The moving stage of a fork truck's mast is a frame of two uprights. This part closes it at the top and takes the push of two lifting rams.

x runs forward from the fork face, y from the centre line, z up from the floor, with the mast lowered (mm).

- Uprights: channels open toward the middle, x -155 to -55, |y| 290 to 340, web and flanges 12 thick, ending at z 1375.
- Rams: each ends in a block of 50 (x) by 66 (y), centred at x -100, y ±212, top at z 1375. Each has four M6 threads, ±14 in x and ±27 in y from its centre.
- A cable guard hangs below at y -137 and needs a flat from x -124 to -76, 15 wide.
- Rising, the part passes a fixed housing that reaches forward to x -138 within |y| 100.
- The chains carry most of the thrust. Up to 3.0 kN remains at either block.
- Yearly need: 200.

The worst moment is at the uprights: 3.0 kN x 78 mm = 234 N m. A flat bar 15 mm thick and 84 mm wide there has 3,150 mm³, so it sees 74 MPa. S355 matches the mast it is welded to.

Laser cutting gives the outline in one pass. The ends lie on the uprights but stop 8 mm short of their outer faces, which leaves a ledge for a fillet weld. Between them the bar runs from x -128 to -52. Its rear edge so passes the housing with 10 mm to spare, and it still covers both ram blocks and the guard's flat. Eight countersunk holes take M6 screws down into the blocks, with their heads flush. The edges are broken afterwards with a chamfer mill, since hands reach the top of the mast.

The model, in build123d:

```python
"""Top bar."""

import math
from functools import cache
from build123d import *

MAST_TOP = 1390
CHANNEL_W = 100
INNER_X = -105
INNER_Y = 340
TOP_BAR_T = 15
WELD_LAND = 8
INNER_TOP = MAST_TOP - TOP_BAR_T
RAM_X = -100
RAM_Y = 212
YOKE_HOLES = [(x, y) for x in (-14, 14) for y in (-27, 27)]
YOKE_SCREWS = [(RAM_X + x, s * RAM_Y + y) for s in (-1, 1) for x, y in YOKE_HOLES]
Z = Vector(0, 0, 1)
CUT = Mode.SUBTRACT
CLEAR = {3: 3.4, 4: 4.5, 5: 5.5, 6: 6.6, 8: 9, 10: 11, 12: 13.5, 16: 17.5}


def level(z):
    """A sketch plane for (x, y); it extrudes upward."""
    return Plane.XY.offset(z)


def aim(at, way, x_dir=None):
    """A place whose z points that way."""
    return Location(Plane(origin=Vector(at), z_dir=Vector(way), x_dir=x_dir))


def both_ways(half):
    """An outline that is symmetric in its second coordinate, from its half."""
    return [*half, *((a, -b, *r) for a, b, *r in reversed(half) if b)]


def outline(points, mode=Mode.ADD):
    """A polygon in the open sketch; a third figure rounds that corner."""
    face = Face(Wire.make_polygon([p[:2] for p in points]))
    for p in points:
        if len(p) > 2:
            face = face.fillet_2d(p[2], [face.vertices().sort_by_distance(p[:2])[0]])
    add(face, mode=mode)


def sunk(size, mouths, way, deep):
    """Countersunk holes for ISO 10642 heads."""
    r, top = CLEAR[size] / 2, 1.12 * size
    tool = lathe([(0, 0), (top, 0), (r, top - r), (r, deep), (0, deep)])
    add([aim(at, way) * tool for at in mouths], mode=CUT)


def chamfered(profile):
    points = []
    for k, p in enumerate(profile):
        if len(p) == 2:
            points.append(p)
            continue
        for q in (profile[k - 1], profile[(k + 1) % len(profile)]):
            share = p[2] / math.dist(p[:2], q[:2])
            points.append((p[0] + (q[0] - p[0]) * share, p[1] + (q[1] - p[1]) * share))
    return points


def lathe(profile):
    """The half section (radius, height), revolved about z."""
    return Solid.revolve(Face(Wire.make_polygon([(r, 0, z) for r, z in chamfered(profile)])), 360, Axis.Z)


@cache
def make_top_bar():
    front, back, end = INNER_X + CHANNEL_W / 2, INNER_X - CHANNEL_W / 2, INNER_Y - WELD_LAND
    with BuildPart() as bar:  # its ends stand back from the channels' faces, for a fillet all round
        with BuildSketch(level(INNER_TOP)):
            outline(both_ways([(front + 3, 275), (front - WELD_LAND, 286), (front - WELD_LAND, end, 3), (back + WELD_LAND, end, 3), (back + WELD_LAND, 275), (back + 27, 255)]))
        extrude(amount=TOP_BAR_T)
        sunk(6, [(*p, MAST_TOP) for p in YOKE_SCREWS], -Z, TOP_BAR_T)
    return bar.part


result = make_top_bar()
```
